- Carries the right side of a toy's tilting solar tray above its gearbox tower.
- Datum: the axis of a plug on the tower, and the tower's outer face. The plug is a hexagon for a 4.2 mm hole, 5 mm long.
- Tray pivot: at x 32.7, y 22.3. A plain journal, 4.0 mm in diameter, sticks out of the tray's side, which lies 8.8 mm outboard of the datum face. It ends 13.8 mm outboard.
- A second peg on the tray circles the pivot at 9.5 mm, and the support's end must stay inside its path.
- Other models use 4.2 mm holes along y 0, at x 9.7, 18 and 32.7, and one more at x 32.7, y 14.7. The one at x 18 also reaches 8 mm inboard.
- Load: half of a 25 g module, and 2.5 N from a finger that tilts the tray.
- The tray must turn freely on this side.
- 100,000 a year; pushed on by hand.

Three of the holes for other models run along one line, and the tray's pivot stands off its end, with the fourth hole on the way to it. So the support is an L, with one limb along the holes and one up to the pivot.

The tray is wider than the tower. The upright limb therefore steps 9 mm outward, which leaves 0.2 mm beside the tray. The step lies low on that limb, and the limb's end is only 3.7 mm from the pivot, well inside the path of the tray's second peg.

The pivot hole is 4.2 mm on the 4.0 mm journal, so this side turns freely. At the tower the same size of hole crushes the plug's corners and grips. A finger's 2.5 N, 40 mm away, makes 100 N mm, or about 3 MPa in the link.

ABS is ample for that. Injection moulding forms the step, 1.1 mm rims and open pockets together, with the parting line following the cranked face. The long hole at x 18 runs through a drafted boss on the inner side.

The model, in build123d:

```python
"""Panel support right. z = 0 is the tower's outer face and outboard is -z: the left support is built first, then mirrored."""

import math
from itertools import combinations
from build123d import *

DRAFT = 1
THICK = 5
WIDE = 7.2
RIM, FLOOR, RIB, EDGE, BOSS, LEAST_CELL = 1.1, 1.4, 1, 0.3, 7, 2.5
CORNER = 0.5  # default radius for rounded(); this part's pockets stay unrounded
HOLE, SEAT, SEAT_DEPTH = 4.2, 5.2, 1.2
PLAY = 0.2
LEAST_DRAFT = 0.6
TOWER_SIDE = 16.5
SUPPORT_HOLES = (0, 9.7, 18, 32.7)
SUPPORT_BOSS = 8
SUPPORT_ARM = (14.7, 22.3)
SUPPORT_OUTLINE = [(-3.7, -3.7, 3.6), (12, -3.7), (17.5, -8.8, 3), (27.5, -9.2, 3), (36.4, -2, 3), (36.4, 26, 3.6), (29, 26, 3.6), (29, 5.6), (27, 3.7), (-3.7, 3.7, 3.6)]
TRAY_HALF = 25.3
SUPPORT_CRANK = (4.6, 11, TRAY_HALF + PLAY - TOWER_SIDE)


def heading(a, b):
    return math.degrees(math.atan2(b[1] - a[1], b[0] - a[0]))


def shape(corners):
    """A polygon; a corner with a third number is rounded by that radius."""
    with BuildSketch() as sketch:
        Polygon(*[corner[:2] for corner in corners], align=None)
        for x, y, radius in (corner for corner in corners if len(corner) == 3):
            fillet(sketch.vertices().sort_by_distance((x, y, 0))[0], radius)
    return sketch.sketch


def discs(points, diameter):
    with BuildSketch() as sketch:
        with Locations(*points):
            Circle(diameter / 2)
    return sketch.sketch


def bar(points, width=WIDE):
    """A round-ended strip through the points."""
    with BuildSketch() as sketch:
        for a, b in zip(points, points[1:]):
            with Locations(((a[0] + b[0]) / 2, (a[1] + b[1]) / 2)):
                SlotCenterToCenter(math.dist(a, b), width, rotation=heading(a, b))
    return sketch.sketch


def inset(outline, amount):
    with BuildSketch() as sketch:
        add(outline)
        offset(amount=-amount, kind=Kind.INTERSECTION)
    return sketch.sketch


def drafted(sketch, start, end, angle=DRAFT):
    """The sketch extruded from z = start to z = end, narrowing by the draft as it goes."""
    base = Plane((0, 0, start), z_dir=(0, 0, end - start))
    solids = []
    for face in sketch.faces():
        prism = Solid.extrude(face.moved(Pos(0, 0, start)), (0, 0, end - start))
        sides = [side for side in prism.faces() if side.bounding_box().size.Z > abs(end - start) / 2]
        solids.append(prism.draft(sides, base, angle) if angle else prism)
    return Part(solids)


def turned(profile, axis=Axis.Z):
    """A solid of revolution from (along the axis, radius) corners."""
    with BuildPart() as part:
        with BuildSketch(Plane.ZX if axis == Axis.Z else Plane.XY):
            add(shape(profile))
        revolve(axis=axis)
    return part.part


def side_profile(corners, plane, half):
    """An outline in an upright plane, extruded to both sides."""
    with BuildPart() as part:
        with BuildSketch(plane):
            add(shape(corners))
        extrude(amount=half, both=True)
    return part.part


def pin_holes(points, base=0, thick=THICK, under=True, over=True):
    """Pin holes: a straight land, and toward each face either a seat for the pin's collar or barb or a slight flare."""
    top = base + thick
    land = (max(base + SEAT_DEPTH, top - THICK + SEAT_DEPTH), top - SEAT_DEPTH)
    ends = []
    for seated, start, face in ((under, land[0], base), (over, land[1], top)):
        radius = (SEAT if seated else HOLE) / 2
        flare = radius + abs(face - start) * math.tan(math.radians(DRAFT if seated else 0.7))
        ends.append([(start, HOLE / 2), *[(start, radius)] * seated, (face, flare), (face, 0)])
    with Locations(*points):
        add(turned(ends[0][::-1] + ends[1]), mode=Mode.SUBTRACT)


def rounded(pocket, mouth, radius=CORNER):
    """The room of a pocket that opens at z = mouth, with a radius in every corner of its walls and floor."""
    corners = []
    for edge in pocket.edges():
        middle = edge @ 0.5
        normals = [face.normal_at(middle) for face in pocket.faces() if edge in face.edges()]
        if abs(middle.Z - mouth) > 0.01 and normals[0].get_angle(normals[-1]) > 10:
            corners.append(edge)
    return pocket.fillet(radius, corners)


def crank_line(crank, level):
    """A cranked link's face seen from its edge: (along, z). crank: (from, to, rise); the end away from the origin is the raised one."""
    start, end, rise = crank
    low, high = (level + rise, level) if end < 0 else (level, level + rise)
    return [(-120, low), (start, low), (end, high), (120, high)]


def ribbed(outline, bosses, ribs=(), crank=None, plane=Plane.XZ, solid=None, corner=0):
    """A link: flat at z = 0, with a rim, hole bosses and ribs round pockets that open at z = THICK. corner: the radius in the pockets."""
    rise, angle = (crank[2], 0.6) if crank else (0, DRAFT)
    top, bottom = THICK + max(rise, 0), min(rise, 0)
    with BuildPart() as cells:
        add(drafted(inset(outline, RIM), top, bottom + FLOOR, angle))
        for at in bosses:
            add(drafted(discs([at], BOSS), top, bottom, -angle), mode=Mode.SUBTRACT)
        for line in ribs:
            add(drafted(bar(line, RIB), top, bottom, -angle), mode=Mode.SUBTRACT)
        for pair in combinations(bosses, 2):
            if math.dist(*pair) < BOSS + 1.5:
                add(drafted(bar(pair, 2.4 + 4 * corner), top, bottom, -angle), mode=Mode.SUBTRACT)
        if solid:
            add(drafted(solid, top, bottom, -angle), mode=Mode.SUBTRACT)
        if crank:
            add(side_profile(crank_line(crank, FLOOR) + crank_line(crank, 30)[::-1], plane, 100), mode=Mode.INTERSECT)
    pockets = [rounded(cell, top, corner) if corner else cell for cell in cells.solids() if cell.volume > LEAST_CELL * cell.bounding_box().size.Z]
    with BuildPart() as link:
        add(drafted(outline, top, bottom, angle))
        if crank:
            add(side_profile(crank_line(crank, 0) + crank_line(crank, THICK)[::-1], plane, 100), mode=Mode.INTERSECT)
        else:
            fillet(link.edges().group_by(Axis.Z)[0], EDGE)
        add(pockets, mode=Mode.SUBTRACT)
    return link.part


def make_panel_support_left():
    holes, arm = [(x, 0) for x in SUPPORT_HOLES], [(SUPPORT_HOLES[3], y) for y in SUPPORT_ARM]
    with BuildPart() as support:
        add(ribbed(shape(SUPPORT_OUTLINE), holes + arm, [[holes[3], arm[0]], [holes[3], (28, 4.6)]], SUPPORT_CRANK, Plane.YZ))
        add(drafted(discs(holes[2:3], WIDE - 0.4), 0.5, -SUPPORT_BOSS, LEAST_DRAFT))
        pin_holes(holes[:2] + holes[3:], under=False)
        pin_holes(holes[2:3], -SUPPORT_BOSS, THICK + SUPPORT_BOSS, under=False)
        pin_holes(arm, SUPPORT_CRANK[2], under=False)
    return support.part


piece = make_panel_support_left()
plane = Plane.XY

with BuildPart() as part:
    add(piece)
    mirror(about=plane, mode=Mode.REPLACE)

result = part.part
```
